The bed of a sheet router is laid from long planks, and this one goes in last, at the centre. Datum: its centre line, at the bed's top surface.

- Ten crossbars lie across it with their tops 19 mm down, at 314 mm pitch, the outermost centred 25 mm from the end plates. They have M5 threads at 0 and ±84 mm from the centre line.
- End plates stand 2,876 mm apart.
- The planks on both sides end 100.2 mm from the centre line. Each has a tongue, 3.5 mm thick, that lies on the crossbars and reaches 5 mm further in. Nothing else holds those edges down.
- Users clamp with DIN 508 M8 nuts for 10 mm slots, at ±50 mm.

Workpieces weigh up to 150 kg. Chips and dust fall on it all day. 100 a year.

A constant section almost 3 m long, with slots that a cutter would take long to mill, calls for an extrusion in 6063-T6. It is sawn to 2,876 mm, drilled, countersunk and anodised.

The plank is 199.6 mm wide, which leaves 0.4 mm to each neighbour. Both edges stop 3.5 mm above the crossbars, so the plank drops onto the two tongues and holds them down. It has no tongue of its own, as it must go in from above.

Each T-slot has a 10 mm mouth through a 7 mm lip, and room 16 mm wide for the nut. Its 5 mm walls stand on the crossbars, so weight goes straight down. The nut pulls the lips upward, and the top skin carries that pull to the rows of screws on either side of the slot.

The top skin is 5 mm thick, enough to sink M5 countersunk heads flush. A pair of legs beside each row of screws keeps the skin from being drawn down.

The model, in build123d:

```python
"""Middle plank."""

from build123d import *

LENGTH = 2900
END_T = 12
CROSSBAR = (50, 36)
CROSSBARS = 10
SLOT_PITCH = 100
PLANK_H = 19
PLANK_SKIN = 5
PLANK_GAP = 0.4
T_SLOT, SLOT_WALL = (10, 7, 16, 14), 5  # T-slot for DIN 508 nuts M8 x 10: mouth, lip, room, depth
PLANK_SCREW, PLANK_TONGUE = 84, (5, 3.5)  # a plank has two whole slots; this one's edges hold its neighbours' tongues down
SIDES = (1, -1)
INNER_L = LENGTH - 2 * END_T
CROSSBAR_AT = [(k / (CROSSBARS - 1) - 0.5) * (INNER_L - CROSSBAR[0]) for k in range(CROSSBARS)]
PITCH = {3: 0.5, 4: 0.7, 5: 0.8, 6: 1, 8: 1.25, 10: 1.5, 12: 1.75}
CLEAR = {3: 3.4, 4: 4.5, 5: 5.5, 6: 6.6, 8: 9}
EX, EY, EZ = Vector(1, 0, 0), Vector(0, 1, 0), Vector(0, 0, 1)
BELOW = (Align.CENTER, Align.CENTER, Align.MAX)
CUT = Mode.SUBTRACT


def on(x=0, y=0, z=0, up=EZ, along=None):
    """A place whose own z points along up, and whose own x along along."""
    return Plane((x, y, z), x_dir=along or (EY if abs(up.X) > 0.9 else EX), z_dir=up).location


def core(m):
    return round(m - PITCH[m] + 0.01, 1)


def drill(places, d, depth):
    with Locations(*places):
        Cylinder(d / 2, depth, align=BELOW, mode=CUT)


def countersink(places, m, depth):
    """Holes for ISO 10642 heads."""
    drill(places, CLEAR[m], depth)
    with Locations(*places):
        Cone(CLEAR[m] / 2, 1.12 * m, 1.12 * m - CLEAR[m] / 2, align=BELOW, mode=CUT)


def discs(points, d, mode=CUT):
    with Locations(*points):
        Circle(d / 2, mode=mode)


def outline(points, mode=Mode.ADD):
    """A closed outline; a third number rounds that corner."""
    with BuildSketch(mode=Mode.PRIVATE) as shape:
        turn = sum(a[0] * b[1] - a[1] * b[0] for a, b in zip(points, points[1:] + points[:1]))
        Polygon(*[p[:2] for p in (points if turn > 0 else points[::-1])], align=None)
        for x, y, r in (p for p in points if len(p) > 2):
            fillet(shape.vertices().sort_by_distance((x, y, 0))[0], r)
    add(shape.sketch, mode=mode)


def mirrored(half):
    """An outline from its right half."""
    return half + [(-p[0], *p[1:]) for p in half[::-1]]


def port(at, m, opening):
    """An extruded screw port at the tap's core size, open toward that angle."""
    discs([at], core(m) + 5, Mode.ADD)
    discs([at], core(m))
    with Locations(Pos(*at) * Rot(Z=opening) * Pos(3.5, 0)):
        Rectangle(7, core(m) / 2, mode=CUT)


def plank_section(screws, tongue):
    """The top lies at y = 0. A pair of legs stands under each row of screws; the edge at -x may have a tongue."""
    (mouth, lip, room, depth), (reach, thick) = T_SLOT, PLANK_TONGUE
    edge, wall, skin, foot = SLOT_PITCH - PLANK_GAP / 2, room / 2 + SLOT_WALL, -PLANK_SKIN, -PLANK_H
    lap = [(edge, 0, 0.4), (edge, foot + thick), (edge - 3, foot + thick, 0.6), (edge - 3, skin, 1.5)]
    hook = [(-edge, 0, 0.4), (-edge, foot + thick), (-edge - reach, foot + thick, 0.6), (-edge - reach, foot, 0.6), (3 - edge, foot, 0.6), (3 - edge, skin, 1.5)]
    rib = mirrored([(3, skin), (3, foot), (5.5, foot), (5.5, skin, 1.5)][::-1])
    box = mirrored([(wall, skin, 2), (wall, foot, 1), (room / 2, foot), (room / 2, foot + 1.5)])
    slot = mirrored([(mouth / 2, 0, 0.6), (mouth / 2, -lip), (room / 2, -lip), (room / 2, -depth)])
    at = lambda x, points: [(x + p[0], *p[1:]) for p in points]
    under = sorted([at(x, rib) for x in screws] + [at(s * SLOT_PITCH / 2, box) for s in SIDES], reverse=True)
    left = hook if tongue else [(-p[0], *p[1:]) for p in lap]
    with BuildSketch() as section:
        outline(lap + sum(under, []) + left[::-1] + at(-SLOT_PITCH / 2, slot[::-1]) + at(SLOT_PITCH / 2, slot[::-1]))
        for s in SIDES:
            port((s * 23, skin - 3), 5, 270)
    return section.sketch


MIDDLE_PLANK = ((-PLANK_SCREW, 0, PLANK_SCREW), False)


def plank(screws, tongue):
    with BuildPart() as length:
        extrude(plank_section(screws, tongue), INNER_L / 2, both=True)
        countersink([on(x, 0, z, EY) for x in screws for z in CROSSBAR_AT], 5, PLANK_SKIN)
    return length.part


result = plank(*MIDDLE_PLANK)
```
